A sprung wheel arm swings on a pin under the frame of a ride-on machine, and this part holds the pin's head end. It hangs from the flat underside of a 38.1 mm wide steel tube, which is the datum. The tube's corners are rounded at 4.5 mm, so the flat is 29.1 mm wide. The pin's axis is 23.9 mm below it, in the middle of the tube's width. The pin is a shoulder screw of 16 mm, and its head bears on this part's outer face, 80 mm from the face on which the shoulder ends. A bush flange of 28 mm rubs on the inner face.

When the tyre scrubs sideways, the pin loads this part with about 1,100 N fore and aft and 430 N along its own axis. Nothing may hang lower than 58 mm under the tube. Floor water and dirt reach it. Yearly need: 400.

The pin must be held square and close, and the sideways load bends the part about its weak axis. A plain S235 plate of 7.94 mm, welded under the tube, does both. At the weld, counting only the 29.1 mm that meet the tube's flat, the axial load gives 430 × 23.9 / 306 = 34 MPa, and the fore-and-aft load 1,100 × 23.9 / 1,121 = 23 MPa.

The plate is as wide as the tube, 38.1 mm, so the weld runs along the whole flat of the tube's underside. The lower end is a half round about the pin, which leaves 11 mm of steel round the hole and ends 43 mm down, inside the room allowed.

The outline is laser-cut. The hole is then reamed to 16.1 mm, because a cut edge is too rough and uneven to seat a shoulder screw. It is masked when the frame is powder-coated, and so is a ring 30 mm across on the inner face, where the bush flange would rub the paint off. That ring is greased instead.

CAD program (CadQuery, mm):

```python
"""Outer cheek.

Drawn flat on z = 0, with y up from the floor: the tube's underside lies at y = 103.9, and the pin's axis at (96, 80).
"""

import cadquery as cq

THICK = 7.94
TUBE = 38.1
PLAY = 0.1  # of the reamed bore on the pin, across the diameter
DECK = 145
DECK_WALL = 3
FRAME_TOP = DECK - DECK_WALL
FRAME_LOW = FRAME_TOP - TUBE
OUTRIGGER_Y = (-238, 96)
SWING_AT = (OUTRIGGER_Y[1], 80)
PIN_D = 16

result = (
    cq.Workplane("XY")
    .moveTo(SWING_AT[0] - TUBE / 2, FRAME_LOW)
    .lineTo(SWING_AT[0] - TUBE / 2, SWING_AT[1])
    .threePointArc((SWING_AT[0], SWING_AT[1] - TUBE / 2), (SWING_AT[0] + TUBE / 2, SWING_AT[1]))
    .lineTo(SWING_AT[0] + TUBE / 2, FRAME_LOW)
    .close()
    .moveTo(*SWING_AT)
    .circle((PIN_D + PLAY) / 2)
    .extrude(THICK)
)
```
